This is the skeleton of a motor-driven prosthetic thumb. It pivots on a bracket and carries the motor, its screw and the plastic shells. From the pivot, in mm (y out of the back, z to the tip):
- pivot bush 4 across, in a bracket slot 5.4 wide
- screw axis at y 8.5, screw 4 across; a 6.95 mm round nut on it moves from z -0.6 (open) to -5.5 (shut, must stop there) and must be kept from pushing the screw sideways
- thrust bearing 9 x 4 from z 6.7 to 10.7; below it the screw's collar, 6.5 x 1
- motor mount seated at z 11.5: spigot 10 x 0.7, two M2 screws 7.1 either side of the axis
- open stop: a screw tip at (0.1, -6)
- links pass at x ±5.7 near the pivot side
- shells clamp on with 2.2 mm screws at y 0, z 20.5 and 26
- motor 10 across, on the screw axis from z 13.5 up
- bracket's top at z 4.3 behind the pivot when open; a 2 mm link pin crosses its slot at (-5.5, 0) when open, (-4.7, 2.9) when shut
- steel cam on the bracket, under the yoke: its top edge reaches (6.3, -10.4) when open

Thrust 400 N toward the motor. Quantity: 200 a year.

One milled piece of 7075-T6 keeps pivot, screw and motor in line. It is hard anodised because the nut slides in it.

The ear is 5.3 mm thick for the bracket's slot. It grows into a yoke with a slot 7 mm wide along the screw. The yoke guides the nut, so the screw carries thrust only, and the slot's end is the closing stop. A rounded tail under the pivot meets the stop screw when the thumb is open. The yoke's lower front corner lies back at y 7.2, with a 4 mm round, and so clears the bracket's cam by 0.3 mm: the round's centre, at (8.6, -6.8), is 4.3 mm from the cam's edge. At y 6.3 it would be just under 4 mm away, so the two would touch, and the thumb would stop about 0.1° short of open.

The bearing block spans z 4.5 to 11.5. It is 11 mm wide where the links pass and 12.4 mm further back. Its bore is 9.04 mm, a sliding fit for the bearing. The floor lies 0.2 mm below the screw's collar, so a push from behind lands there. Two bosses widen the block to 18 mm for the M2 threads, which take the 400 N thrust at 200 N each.

A tongue 5.2 mm deep runs up to z 34 and gives the shells something to grip.

The part in CadQuery (millimetres):

```python
"""Thumb frame. Its yoke guides the barrel nut, so that the screw bears thrust only; the yoke's end is the closing stop."""

import math
import cadquery as cq

BUSH = 4
NOSE_PILOT = 1.3
RING_NUT = (8, 1.5)
SPINDLE_D = 4
BEARING_W = 4
BEARING_BORE = 9.04
THUMB_RANGE = 32
THUMB_AXIS = 8.5
BARREL_Z = -0.6
BARREL_D = 6.95
BARREL_WAY = 7
YOKE_RAIL = 1.8
BRACKET_W = 11
EAR_W = 5.3
THUMB_BLOCK, THUMB_MOTOR, TONGUE, SHELL_SCREWS = (12.4, 5.2, 4.5), 13.5, (-2.2, 3, 34), (20.5, 26)
COLLAR = (6.5, 1)
THUMB_PLAY = 0.2
FLANGE_W, FLANGE_T, FLANGE_SPIGOT, FLANGE_SCREW_X, FLANGE_BOSS, FLANGE_THREAD = 18, 2, (10, 0.7), 7.1, 4, 4.8
THUMB_SEAT, FRAME_TOP = THUMB_MOTOR - NOSE_PILOT - RING_NUT[1] - BEARING_W, THUMB_MOTOR - FLANGE_T
TAIL = (1.3, -4.9)
TAIL_R = 1.6


def polar(r, angle):
    return r * math.cos(math.radians(angle)), r * math.sin(math.radians(angle))


def section(w):
    """A YZ workplane from which a plate of width w is extruded to lie centred on the frame."""
    return cq.Workplane("YZ", origin=(-w / 2, 0, 0))


def bar(a, b, width):
    """A round-ended bar between two centres, as thick as the ear."""
    angle = math.degrees(math.atan2(b[1] - a[1], b[0] - a[0]))
    return (
        section(EAR_W)
        .center((a[0] + b[0]) / 2, (a[1] + b[1]) / 2)
        .slot2D(math.dist(a, b) + width, width, angle)
        .extrude(EAR_W)
    )


def barrel_z(angle):
    """Where the barrel nut lies on its screw at a flexion; the cross slot that holds the nut's ends in the bracket is square to the screw at half the range."""
    half, lean = math.radians(THUMB_RANGE / 2), math.radians(THUMB_RANGE / 2 - angle)
    return (THUMB_AXIS * (math.sin(lean) - math.sin(half)) + BARREL_Z * math.cos(half)) / math.cos(lean)


(width, shoulder, under), closed = THUMB_BLOCK, barrel_z(THUMB_RANGE)
yoke, outer, floor = BARREL_WAY / 2 + YOKE_RAIL, THUMB_AXIS + width / 2, THUMB_SEAT - COLLAR[1] - THUMB_PLAY

# ear with its stop tail and yoke, and the tongue that carries the shell
tongue = (
    section(EAR_W)
    .polyline([
        (-3.6, 0), (3.6, 0), (3.6, FRAME_TOP), (TONGUE[1], FRAME_TOP),
        (TONGUE[1], TONGUE[2]), (TONGUE[0], TONGUE[2]), (TONGUE[0], THUMB_MOTOR + 2),
    ])
    .close()
    .extrude(EAR_W)
    .edges("|X").edges(">Z").fillet(1)
)
ear = section(EAR_W).circle(3.6).extrude(EAR_W)

tail_y, tail_z = polar(TAIL_R - 0.01, 292)
guide = (
    section(EAR_W)
    .polyline([
        (0, under),
        (TAIL[0] + tail_y, TAIL[1] + tail_z),
        (THUMB_AXIS - 1.3, closed - yoke),
        (THUMB_AXIS + yoke, closed - yoke),
        (THUMB_AXIS + yoke, under - 3),
        (outer, under),
    ])
    .close()
    .extrude(EAR_W)
)
# the lower front corner clears the bracket's cam when the thumb is open
for y, z, r in (
    (THUMB_AXIS - 1.3, closed - yoke, 4),
    (THUMB_AXIS + yoke, closed - yoke, 5),
    (THUMB_AXIS + yoke, under - 3, 4),
):
    guide = guide.edges(cq.selectors.NearestToPointSelector((0, y, z))).fillet(r)

frame = (
    tongue
    .union(ear)
    .union(bar((0, 0), TAIL, 2 * TAIL_R))
    .union(guide)
    .cut(bar((THUMB_AXIS, closed + (BARREL_WAY - BARREL_D) / 2), (THUMB_AXIS, BARREL_Z + 0.5), BARREL_WAY))
)

# bearing block, narrower where the links pass, with two bosses for the motor mount's screws
for start, end, w in (
    (TONGUE[1] - 0.8, outer, BRACKET_W),
    (shoulder, outer, width),
    (THUMB_AXIS - FLANGE_BOSS / 2, THUMB_AXIS + FLANGE_BOSS / 2, FLANGE_W),
):
    frame = frame.union(
        cq.Workplane("XY", origin=(0, start, under))
        .box(w, end - start, FRAME_TOP - under, centered=(True, False, False))
    )

# cutter relief beside the motor mount's seat
frame = frame.cut(section(width).center(TONGUE[1] + 0.9, FRAME_TOP + 1.2).circle(1.6).extrude(width))

side = cq.Workplane("YZ", origin=(EAR_W / 2, 0, 0))
top = cq.Workplane("XY", origin=(0, THUMB_AXIS, FRAME_TOP))
frame = (
    frame
    .copyWorkplane(side)
    .cskHole(BUSH, BUSH + 0.6, 90)
    .copyWorkplane(top)
    # the spindle's collar meets this floor when the thumb is pushed from behind
    .cboreHole(BEARING_BORE, FLANGE_SPIGOT[0], FLANGE_SPIGOT[1] + 0.2, FRAME_TOP - floor)
    .copyWorkplane(top)
    .hole(SPINDLE_D + 0.2, FRAME_TOP - BARREL_Z)
    .copyWorkplane(top)
    .pushPoints([(FLANGE_SCREW_X, 0), (-FLANGE_SCREW_X, 0)])
    .cboreHole(1.6, 2, FLANGE_THREAD, FRAME_TOP - under)
    .copyWorkplane(side)
    .pushPoints([(0, z) for z in SHELL_SCREWS])
    .hole(2.3)
)

result = frame
```
